Two parallel rails carry a drone's slung load between its landing legs. Each one spans fore and aft between two cross tubes, whose axes are 622 mm apart.

At mid-span a load beam 56 mm wide grips the rail in a 20.2 mm bore, with two level M4 bolts 12 mm either side of the middle. At each end the rail enters a nylon socket of 20.4 mm bore, which bottoms 13 mm from the cross tube's axis. An upright M4 bolt holds it there, 29 mm from that axis.

The load jerks with up to 1,350 N, half of it on each rail. Weight matters, and so does rain. 120 a year.

The bores at both ends and in the middle ask for a 20 mm round, so only wall and material are open. I use 6061-T6 tube, sawn to 596 mm to fill both sockets, drilled in a jig and anodised.

Each end carries 337.5 N. At the load beam's edge, 283 mm from the cross tube's axis, that is 95.5 N m. With a 4 mm wall the section is 684 mm³ and the stress 140 MPa, against a yield of 240. A 2.5 mm wall would save about 100 g a rail but run at 178 MPa. Under a hanging load I prefer the margin.

The two 4.5 mm holes at mid-span run level, through the neutral plane, where they hardly weaken the tube. The end holes are upright, but the moment there is only about 10 N m.

The part in CadQuery (millimetres):

```python
"""Rack rail."""

import cadquery as cq

LEG_AT = (200, 311)
RACK_D = 20
RAIL_WALL = 4  # 140 MPa in a jerk of 1,350 N, 56 MPa with the load of 55 kg hanging still
RAIL_GAP = 13
RAIL_BOLT = 29
CLEAR = {3: 3.4, 4: 4.5, 5: 5.5, 6: 6.6, 8: 9}
SIDES = (1, -1)

RAIL_L = 2 * (LEG_AT[1] - RAIL_GAP)
BEAM_BOLT_Y = 12  # these bolts lie level, in the rails' neutral plane

leg_holes = (
    cq.Workplane("XY")
    .pushPoints([(0, side * (LEG_AT[1] - RAIL_BOLT)) for side in SIDES])
    .circle(CLEAR[4] / 2)
    .extrude(RACK_D, both=True)
)
beam_holes = (
    cq.Workplane("YZ")
    .pushPoints([(side * BEAM_BOLT_Y, 0) for side in SIDES])
    .circle(CLEAR[4] / 2)
    .extrude(RACK_D, both=True)
)

result = (
    cq.Workplane("XZ")
    .circle(RACK_D / 2)
    .circle(RACK_D / 2 - RAIL_WALL)
    .extrude(RAIL_L / 2, both=True)
    .cut(leg_holes)
    .cut(beam_holes)
)
```
